This case holds the wound spring of a tool balancer and turns with the rope drum. Datum: axis and rear flange face; z forward, in mm; angles from the right, seen from the front.

- Lid: closes the rear, 11 deep, flange R84; Ø3 rivets at R77, 60/120/240/300°.
- Drum: M5 screws through both flanges, R79, 45/135/225/315°; heads Ø9.2.
- Spring: 46 wide, needs 47 in all. Its outer hook, R5.9 outside, lies round a pin at R66.4, 270°; pin end Ø6. Torque 10.1 N m.
- Centre: a fixed Ø25 boss enters from the front; arbor Ø29.5 inside.
- Safety pin: Ø7, radial, 0°, z14.4. Its head, Ø10×1.3, starts at R63.5 and must stop on the wall after 4 mm.
- Safety bracket: seats outside on R70.
- Must contain a broken spring. Greased inside, indoors; 20,000 yearly.

The safety pin sets the wall. Its head reaches 63.5 + 1.3 + 4 = 68.8 mm, so the inside is R69. With 1 mm sheet the outside is the R70 that the bracket needs.

The spring's hook reaches R72.3, beyond that wall. A round case large enough for it would be R73.3 outside, and its 3 mm bend into the flange would run under the screw heads, which begin at R74.4. So only the place at the pin bulges out, in a lobe of 8.5 mm radius that blends into the round with straight flanks.

I draw the case from DC01, a mild steel that takes a deep form. It is 36 mm deep, which with the lid's 11 mm gives the spring its 47 mm. The radii are 3 mm at the punch and the die. The flange is trimmed to R84, and the holes are pierced after the draw so that they keep their places. The centre hole is 31.5 mm and clears both boss and arbor.

The part in OpenSCAD (millimetres):

```openscad
// Spring case.

$fn = 180;
eps = 0.01;

M5_CLEAR = 5.5;
DRUM_R = 84;
DRUM_Y = 35;
CASE_BOLT_R = 79;
CASE_BOLT_ANGLES = [45, 135, 225, 315];
ARBOR_R = 14.75;
END_HOOK_R = 5.4;
COIL_STEPS = [0, for (i = [1:4]) 1.6, for (i = [1:22]) 1.15, for (i = [1:19]) 0.7];  // growth of the radius at each half turn
SPRING_PIN_R = ARBOR_R + 0.55 + 2 * sum_every_other(COIL_STEPS, 1) + END_HOOK_R;
SPRING_PIN_END_D = 6;
CASE_R = 69;
CASE_T = 1;
CASE_DEPTH = 36;
LID_T = 0.6;
PUNCH_R = 3;
DIE_R = 3;
LOBE_R = 8.5;
CASE_RIVET_D = 3;
CASE_RIVET_R = 77;
CASE_RIVET_ANGLES = [60, 120, 240, 300];
CASE_HOLE = 2 * ARBOR_R + 2;
CASE_Y = DRUM_Y - LID_T;
STOP_PIN_Y = 20;
SAFETY_ANGLE = 0;  // a quarter turn before the spring's hook, where the load draws the outer coil away from the wall
SAFETY_HOLE = 7.4;
ARC_STEP = 7.5;  // degrees per facet of the bend radii

function sum_every_other(v, k) = k < len(v) ? v[k] + sum_every_other(v, k + 2) : 0;

function polar(r, angle) = [r * cos(angle), r * sin(angle)];

// The room that a twist drill leaves, along +z.
module drilled(d, depth) {
    rotate_extrude()
        polygon([[0, 0], [d / 2, 0], [d / 2, depth], [0, depth + 0.3 * d]]);
}

// The wall's section from the flange to the end face, as [distance outside the inner wall, height].
function wall_section(depth, t, grow) =
    let (die = DIE_R + t - grow, punch = PUNCH_R + grow)
    [
        [DIE_R + t, grow - eps],
        for (a = [0:ARC_STEP:90])
            [DIE_R + t - die * sin(a), DIE_R + t - die * cos(a)],
        for (a = [0:ARC_STEP:90])
            [punch * cos(a) - PUNCH_R, depth - PUNCH_R + punch * sin(a)]
    ];

// The inside of the drawn case or lid (grow = 0) or its outside (grow = t).
module cup_form(depth, t, grow) {
    section = wall_section(depth, t, grow);
    for (i = [0:len(section) - 2]) {
        low = section[i];
        high = section[i + 1];
        hull()
            for (round = [[0, CASE_R], [-SPRING_PIN_R, LOBE_R]])
                translate([0, round[0], low[1]])
                    cylinder(r1 = round[1] + low[0], r2 = round[1] + high[0], h = high[1] - low[1]);
    }
}

// Diameter and place of the holes that case and lid share.
cartridge_holes = [
    [CASE_HOLE, [0, 0]],
    [SPRING_PIN_END_D + 0.3, [0, -SPRING_PIN_R]],
    for (a = CASE_BOLT_ANGLES) [M5_CLEAR, polar(CASE_BOLT_R, a)],
    for (a = CASE_RIVET_ANGLES) [CASE_RIVET_D + 0.2, polar(CASE_RIVET_R, a)]
];

module flanged_cup(depth, t) {
    difference() {
        union() {
            cylinder(r = DRUM_R, h = t);
            cup_form(depth, t, t);
        }
        cup_form(depth, t, 0);
        for (hole = cartridge_holes)
            translate([hole[1][0], hole[1][1], -1])
                cylinder(d = hole[0], h = depth + t + 2);
    }
}

difference() {
    flanged_cup(CASE_DEPTH, CASE_T);
    translate([
        polar(CASE_R - 2, SAFETY_ANGLE)[0],
        polar(CASE_R - 2, SAFETY_ANGLE)[1],
        CASE_Y - STOP_PIN_Y
    ])
        rotate([0, 90, SAFETY_ANGLE])
            drilled(SAFETY_HOLE, 5);
}
```
